This is the left longitudinal member of a spraying drone's frame. Datum: its mid-length and centre line; x inboard, y to the nose, z up from the arms' plane.

- Two arm roots, 58 wide, close its ends. Their axes pass (-67, ±395) and run inboard at 38° to x.
- Decks lie on z 30 and -40. M5 screws: top y ±273, ±292; bottom ±226, ±292. 6 mm dowels: top (±8, ±282.5); bottom (0, ±252), (0, ±272).
- Weighing modules on top: M5 at y 252, 204, -94, -142.
- M5 through bolts at z 12 and -22: a cross member at y -163 inboard, leg brackets at y ±250, ±274 outboard.
- M3 cable saddles: below at y -200, -72, 55, 200; outboard at (y, z) 220, -26; -90, -12; -205, -8.
- Bending up to 280 N m, upright.
- Outdoors, with crop chemicals. 400 a year.

Bending in one plane and screws on four faces ask for a tall hollow section. I extrude it in 6063-T6, 30 x 70 mm, with 2.5 mm webs and 5 mm flanges. The thick flanges work hardest in bending and hold six turns of M5 thread, so the deck and module screws need no nuts.

At a screw hole the section modulus is about 10,400 mm³, so 280 N m gives 27 MPa.

The ends are mitred at 38°, to stand 0.4 mm off the arm roots. The rail is 611 mm long on its centre line.

A through bolt would squeeze the hollow webs together. At each one, an 8.1 mm hole in one web admits a spacer that bears on the other web, which has only a 5.5 mm hole. The cross member's spacers enter from outboard and the leg brackets' from inboard, away from the piece being clamped. All holes but the dowels' are drilled and tapped in a jig after sawing; those are reamed together with the decks.

The model, in CadQuery:

```python
"""Left rail."""

import math
import cadquery as cq

BOTH = (1, -1)


def cos(degrees):
    return math.cos(math.radians(degrees))


def tan(degrees):
    return math.tan(math.radians(degrees))


HINGE_X, HINGE_Y, ARM_SWEEP = 270, 395, 38
FRAME_TOP, FRAME_BOTTOM = 30, -40
FRAME_H, FRAME_MID = FRAME_TOP - FRAME_BOTTOM, (FRAME_TOP + FRAME_BOTTOM) / 2
RAIL_X, RAIL_W, RAIL_WEB, RAIL_FLANGE = 203, 30, 2.5, 5
DIVIDER_Y = -163
SPACER = (5.3, 8)  # keeps a through bolt from crushing a hollow section
WEB_ROWS = (FRAME_MID + 17, FRAME_MID - 17)
UPPER_SCREW_Y, LOWER_SCREW_Y = (273, 292), (226, 292)
DOWEL, RAIL_TOP_DOWELS, RAIL_FOOT_DOWELS = (6, 12), [(s * 8, sum(UPPER_SCREW_Y) / 2) for s in BOTH], [(0, 252), (0, 272)]  # they bear the decks' shear
CELL_Y = (228, -118)
CELL_SCREWS = 24
LEG_TOP = (216, 262, -52)
BRACKET_BOLT_Y = 12
ROOT_W = 58
RAIL_TIES = {"rail rear": -200, "rail waist": -72, "rail middle": 55, "rail front": 200}
HOSE_TIES = {"hose front": (220, -26), "hose middle": (-90, -12), "hose rear": (-205, -8)}

RAIL_HALF = HINGE_Y - (HINGE_X - RAIL_X) * tan(ARM_SWEEP) - ROOT_W / 2 / cos(ARM_SWEEP) - 0.5
BRACKET_BOLTS = [e * (LEG_TOP[1] - s * BRACKET_BOLT_Y) for s in BOTH for e in BOTH]

side = -1

# hollow section, mitred at both ends
mitre = side * RAIL_W * tan(ARM_SWEEP)
length = 2 * (RAIL_HALF + RAIL_W)
plan = [(RAIL_W, RAIL_HALF + mitre), (-RAIL_W, RAIL_HALF - mitre), (-RAIL_W, mitre - RAIL_HALF), (RAIL_W, -RAIL_HALF - mitre)]
cavity = (
    cq.Workplane("XY", origin=(0, 0, FRAME_MID))
    .box(RAIL_W - 2 * RAIL_WEB, length, FRAME_H - 2 * RAIL_FLANGE)
    .edges("|Y").fillet(0.5)
)
rail = (
    cq.Workplane("XY", origin=(0, 0, FRAME_MID))
    .box(RAIL_W, length, FRAME_H)
    .edges("|Y").fillet(1)
    .cut(cavity)
    .intersect(cq.Workplane("XY").polyline(plan).close().extrude(FRAME_H, both=True))
)

# top flange: deck and cell screws, dowels
top = cq.Workplane("XY", origin=(0, 0, FRAME_TOP))
top_screws = [(0, s * y) for y in UPPER_SCREW_Y for s in BOTH] + [(0, y + s * CELL_SCREWS) for y in CELL_Y for s in BOTH]
top_dowels = [(x, s * y) for x, y in RAIL_TOP_DOWELS for s in BOTH]
rail = (
    rail
    .cut(top.pushPoints(top_screws).circle(5 / 2).extrude(-RAIL_FLANGE))
    .cut(top.pushPoints(top_dowels).circle(DOWEL[0] / 2).extrude(-RAIL_FLANGE))
)

# bottom flange: deck screws, dowels, cable ties
foot = cq.Workplane("XY", origin=(0, 0, FRAME_BOTTOM))
foot_screws = [(0, s * y) for y in LOWER_SCREW_Y for s in BOTH]
foot_dowels = [(x, s * y) for x, y in RAIL_FOOT_DOWELS for s in BOTH]
foot_ties = [(0, y) for y in RAIL_TIES.values()]
rail = (
    rail
    .cut(foot.pushPoints(foot_screws).circle(5 / 2).extrude(RAIL_FLANGE))
    .cut(foot.pushPoints(foot_dowels).circle(DOWEL[0] / 2).extrude(RAIL_FLANGE))
    .cut(foot.pushPoints(foot_ties).circle(3 / 2).extrude(RAIL_FLANGE))
)

# webs: hose ties, through bolts and their spacers
# A spacer enters through one web and bears on the other: the divider's from outside, the leg brackets' from inside.
outside = cq.Workplane("YZ", origin=(side * RAIL_W / 2, 0, 0))
inside = cq.Workplane("YZ", origin=(-side * RAIL_W / 2, 0, 0))
divider_bolts = [(DIVIDER_Y, z) for z in WEB_ROWS]
bracket_bolts = [(y, z) for y in BRACKET_BOLTS for z in WEB_ROWS]
spacer_d = SPACER[1] + 0.1
rail = (
    rail
    .cut(outside.pushPoints(list(HOSE_TIES.values())).circle(3 / 2).extrude(-side * RAIL_WEB))
    .cut(outside.pushPoints(divider_bolts + bracket_bolts).circle(5.5 / 2).extrude(-side * RAIL_W))
    .cut(outside.pushPoints(divider_bolts).circle(spacer_d / 2).extrude(-side * 2 * RAIL_WEB))
    .cut(inside.pushPoints(bracket_bolts).circle(spacer_d / 2).extrude(side * 2 * RAIL_WEB))
)

result = rail
```
